Twelve control cabinets a year need a front wall behind their two doors. Datum is the middle of the cabinet's lower front edge.

The cabinet is 1820 mm wide. Each side panel turns 50 mm round the front corner, and the wall closes what is left between them. A sloping desk starts 770 mm up.

The doors are 824 x 700 mm, with centres 438 mm left and right and 372 mm up. They must lap the wall by 20 mm all round. They are trays of 2 mm sheet, 18 mm deep, and when shut their rims stand 1 mm off the wall. Each door's lock cam turns in behind the wall and reaches to 29 mm from the middle. Pegs inside the doors reach 328 mm above and below the door's centre.

A door weighs about 10 kg and hangs on two hinges 520 mm apart at the wall's outer edge. Dust should stay out; people reach in for wiring.

The wall is a flat frame, cut by laser from 2 mm DC01 and welded between the side panels. At twelve a year, a flat blank needs no tool and no folding. It measures 1720 x 770 mm.

Taking the 20 mm lap from each door gives two openings of 784 x 660 mm. Their 8 mm corner radii avoid sharp notches. The pegs clear the upper and lower edges by 2 mm.

A 92 mm post remains in the middle, and both lock cams catch 17 mm behind it. The outer posts are 30 mm wide and are backed by their weld to the side panels.

A door's weight pulls on its upper hinge with 98 x 420 / 520 = 79 N, which is little for the welded edge.

A 1 mm gap runs round each shut door, and without a seal dust gets in. From the door's sheet to the wall it is 18 + 1 - 2 = 17 mm, so the door's designer is asked for a soft foam strip, 12 mm wide and 20 mm thick, glued all round inside the rim. The shut door squeezes it by 3 mm against the lap, which is flat and wide enough: rim and strip take 2 + 12 = 14 of its 20 mm.

The laser leaves sharp edges, which can cut the hands that reach in. Round both openings they are broken by 0.5 mm on both faces before the wall is welded in.

CAD program (build123d, mm):

```python
"""Console front."""

from build123d import *

FRONT = Plane.XZ
CUT = Mode.SUBTRACT
BOTH = (-1, 1)
CONSOLE_W = 1820
CONSOLE_FRONT = 770
SHEET = 2
RETURN = 50
DOOR_W = 824
DOOR_H = 700
DOOR_X = 438
DOOR_Z = 372
DOOR_LAP = 20
EDGE_BREAK = 0.5


def span(size):
    """(from, to); a single number is a width about zero."""
    return size if isinstance(size, tuple) else (-size / 2, size / 2)


def block(x, y, z, mode=Mode.ADD):
    ends = [sorted(span(size)) for size in (x, y, z)]
    with Locations(tuple(sum(e) / 2 for e in ends)):
        Box(*(e[1] - e[0] for e in ends), mode=mode)


def rectangle(plane, wide, high, radius=0, centres=((0, 0),)):
    with BuildSketch(plane) as sketch:
        with Locations(*centres):
            RectangleRounded(wide, high, radius) if radius else Rectangle(wide, high)
    return sketch.sketch


with BuildPart() as p:
    block(CONSOLE_W - 2 * RETURN, (0, SHEET), (0, CONSOLE_FRONT))
    extrude(rectangle(FRONT, DOOR_W - 2 * DOOR_LAP, DOOR_H - 2 * DOOR_LAP, 8, [(k * DOOR_X, DOOR_Z) for k in BOTH]), -SHEET, mode=CUT)
    openings = [wire for face in p.faces().filter_by(Axis.Y) for wire in face.inner_wires()]
    chamfer([edge for wire in openings for edge in wire.edges()], EDGE_BREAK)  # on both faces, for the hands that reach in

result = p.part
```
